Please design the contact piece on the robot's nose that meets the charging dock. There are two, one above the other at 35 mm, and they are alike.

The dock's sprung finger needs a bare, flat face at least 60 mm wide and 8 high, standing at least 2.5 mm proud of the cover. From the cover's outer face inwards come 3 mm of cover, then an insulator 10 mm thick. Both have a round-ended opening of 72.4 x 12.4; in the insulator it is a pocket 6 mm deep. Through the pocket's floor run two 4.5 mm holes, 22 mm either side of the middle, and a 12 mm hole in the middle for the cable's connection.

The current is 15 A, several times a day, with the finger scraping as it docks. 300 a year.

Scraping would wear through a plated surface, so the piece is solid brass. C360 mills and taps cleanly.

Thickness adds up from the neighbours: 6 mm in the pocket, 3 through the cover and 3 proud, 12 in all. The outline is 72 x 12 with full round ends, 0.4 smaller than the opening. A 1.5 mm chamfer round the front edge lets the finger ride on without catching, and leaves 69 x 9 mm flat.

Everything is fastened from behind, so the contact face stays whole. Two M4 threads hold the strip to the insulator. An M5 in the middle clamps the cable's lug through the 12 mm hole, metal on metal; plastic in that joint would creep and loosen it. All threads are 7.5 mm deep, and the drill points stop more than 1.5 mm short of the face. It takes two set-ups from flat bar.

The model, in build123d:

```python
"""Charging strip. z = 0 is its back, on the pocket's floor, 9 mm behind the cover's outer face; z points out to the dock, and x runs along the strip."""

import math
from build123d import *

CONTACT_L = 72
CONTACT_W = 12
CONTACT_EDGE = 1.5
CONTACT_T = 12
CONTACT_SCREW = 22
X = Vector(1, 0, 0)
Z = Vector(0, 0, 1)
SIDES = (-1, 1)  # the robot's right, then its left
UP = (Align.CENTER, Align.CENTER, Align.MIN)
DOWN = (Align.CENTER, Align.CENTER, Align.MAX)


def facing(point, way, across=None):
    """A place whose z axis points along way."""
    way = Vector(way)
    return Plane(point, across or (X if abs(way.X) < 1e-6 else Z.cross(way)), way).location


def tap_depths(size, depth):
    """Length of full thread, tap drill, and depth of that drill for a blind thread."""
    pitch = {3: 0.5, 4: 0.7, 5: 0.8, 6: 1, 8: 1.25}[size]
    return depth, round(size - pitch + 0.01, 1), depth + math.ceil(2.5 * pitch)


def blind(places, diameter, depth):
    """Drilled holes with the point of a 140 degree drill, along -z of each place."""
    point = diameter / 2 / math.tan(math.radians(70))
    with Locations(*places):
        Cylinder(diameter / 2, depth, align=DOWN, mode=Mode.SUBTRACT)
    with Locations(*[p * Pos(0, 0, -depth) * Rot(180, 0, 0) for p in places]):
        Cone(diameter / 2, 0, point, align=UP, mode=Mode.SUBTRACT)


def tapped(places, size, depth):
    """Blind threads along -z of each place."""
    depth, drill, drilled = tap_depths(size, depth)
    blind(places, drill, drilled)
    with Locations(*places):
        Cylinder(size / 2, depth, align=DOWN, mode=Mode.SUBTRACT)


CONTACT_TAP = 7.5

with BuildPart() as strip:
    with BuildSketch():
        SlotOverall(CONTACT_L, CONTACT_W)
    extrude(amount=CONTACT_T)
    chamfer(strip.faces().sort_by(Axis.Z)[-1].edges(), CONTACT_EDGE)
    tapped([facing((s * CONTACT_SCREW, 0, 0), -Z) for s in SIDES], 4, CONTACT_TAP)
    tapped([facing((0, 0, 0), -Z)], 5, CONTACT_TAP)  # the terminal: spacer and lug are clamped on the brass, with no plastic between

result = strip.part
```
